- Joins two folding blades to a drone's motor.
- Datum: rotor axis, on the motor's flat boss, 24 mm across. The 6 mm shaft stands 3 mm proud of it; two M3 threads lie at ±7.5 mm on the same line as the blades.
- Each blade pivots 24 mm from the axis. Its root is a disc 17 mm across and 6 mm thick with a 6.1 mm bore, and has a 0.5 mm washer on each face.
- A 2 mm plate closes the blades in from the far side. M3 screws pass it at ±7.5 mm, into the motor, and at ±24 mm, into this part.
- Blades must swing 120 degrees each way.
- At 4,700 rpm each blade, about 30 g, pulls outward with some 850 N.
- 8,000 a year, outdoors.

The blades' pull decides this part. If the closing plate gave no help, 850 N in the middle of a 7 mm post would bend its root with 850 x 3.5 / 19.2 = 155 MPa. That leaves room for fatigue in 7075-T6, but little in softer aluminium. So the posts are solid with the base and milled from 7075 bar.

The base is 62 x 14 mm and 6 mm thick. Two pivot posts of 5.94 mm let the blades' 6.1 mm bores turn freely, and are tapped M3 for the plate. A middle post, 22 x 9 mm, carries the two screws to the motor. All three stand 7 mm high: the blade's 6 mm and two washers. The plate thus tightens on metal and not on the blades.

The 6.05 mm centre hole finds the shaft. All posts and holes are cut in one set-up, which keeps the pivots at equal distance from the axis and the rotor in balance.

CAD program (CadQuery, mm):

```python
"""Propeller hub."""

import cadquery as cq

M3_CLEAR = 3.4
SIDES = (1, -1)
SHAFT_D = 6
HUB_T = 6
HUB_W = 14
HUB_POST_L = 22
HUB_POST_W = 9
HUB_SCREW = 7.5
PIVOT_R = 24
PIVOT_D = 6
PIVOT_PLAY = 0.03
BLADE_ROOT_T = 6
BLADE_WASHER_T = 0.5
POST_H = BLADE_ROOT_T + 2 * BLADE_WASHER_T

HUB_SCREWS = [(s * HUB_SCREW, 0) for s in SIDES]
PIVOTS = [(s * PIVOT_R, 0) for s in SIDES]


def holes(d, places):
    return cq.Workplane("XY").pushPoints(places).circle(d / 2).extrude(HUB_T + POST_H)


def make_propeller_hub():
    """Drawn with its posts upward; it lies on the motor's boss with z = 0."""
    hub = cq.Workplane("XY").slot2D(2 * PIVOT_R + HUB_W, HUB_W).extrude(HUB_T)
    top = cq.Workplane("XY", origin=(0, 0, HUB_T))
    hub = hub.union(top.slot2D(HUB_POST_L, HUB_POST_W).extrude(POST_H))
    hub = hub.union(top.pushPoints(PIVOTS).circle(PIVOT_D / 2 - PIVOT_PLAY).extrude(POST_H))
    return (
        hub.cut(holes(SHAFT_D + 0.05, [(0, 0)]))
        .cut(holes(M3_CLEAR, HUB_SCREWS))
        .cut(holes(3, PIVOTS))
    )


result = make_propeller_hub()
```
